An ultrasonic tracker follows the kneecap of a specimen by three emitters, which this piece holds on a bone pin; two are needed a year. Each emitter has a head 12 mm across and a 6 mm stem, 4 mm long, and is glued in. The three must face the same way and not stand in one line. The pin is 4 mm thick, enters from one side, parallel to the emitters' face, and is glued in 14 mm deep. A 2.9 x 6.5 mm tapping screw with a 9 mm washer goes in above the pin. A wire socket, 24 mm wide and 6 mm high, is glued to the lower edge. It should weigh little, since it hangs on the kneecap alone.

Low weight, glued seats and two pieces a year point to PA12, printed from powder, with no tool and no clamping. The plate is 38 x 50 mm and 8 mm thick, so the pin's 4.4 mm bore has 1.8 mm of nylon on each side. Pin and stems get 0.4 mm of play, for the print's scatter and the glue.

The emitters stand in a triangle with sides of about 18, 21 and 28 mm, which keeps their 12 mm heads apart and lets the tracker find the plate's tilt as well as its place. Above the pin's bore only 1.8 mm would be left for the tapping screw, so a round pad, 10 mm across and 4 mm high, brings its thread to 5.8 mm. The pilot hole is 2.3 mm.

CAD program (CadQuery, mm):

```python
"""Patella carrier."""

import cadquery as cq

CARRIER_T = 6
PRINT_PLAY = 0.4  # in the printed seats of glued stems
PATELLA_PLATE, PATELLA_EMITTERS = (38, 50), [(-11, 17), (3, 2), (-9, -11)]
BONE_PIN = (4, 40)
PATELLA_CLAMP = (-13, 4)
PATELLA_PAD = (10, 4)

pin_bore = (
    cq.Workplane("YZ", origin=(-PATELLA_PLATE[0] / 2, PATELLA_CLAMP[1], 2))
    .circle((BONE_PIN[0] + PRINT_PLAY) / 2)
    .extrude(14)
)

result = (
    cq.Workplane("XY", origin=(0, 0, -2))
    .box(*PATELLA_PLATE, CARRIER_T + 2, centered=(True, True, False))
    .edges("|Z")
    .fillet(4)
    .faces(">Z")
    .workplane(origin=(0, 0, 0))
    .pushPoints(PATELLA_EMITTERS)
    .hole(6 + PRINT_PLAY)
    .moveTo(*PATELLA_CLAMP)
    .circle(PATELLA_PAD[0] / 2)
    .extrude(PATELLA_PAD[1])
    .cut(pin_bore)
    .faces(">Z")
    .workplane(centerOption="CenterOfMass")
    .hole(2.3, CARRIER_T + PATELLA_PAD[1] - 2)
)
```
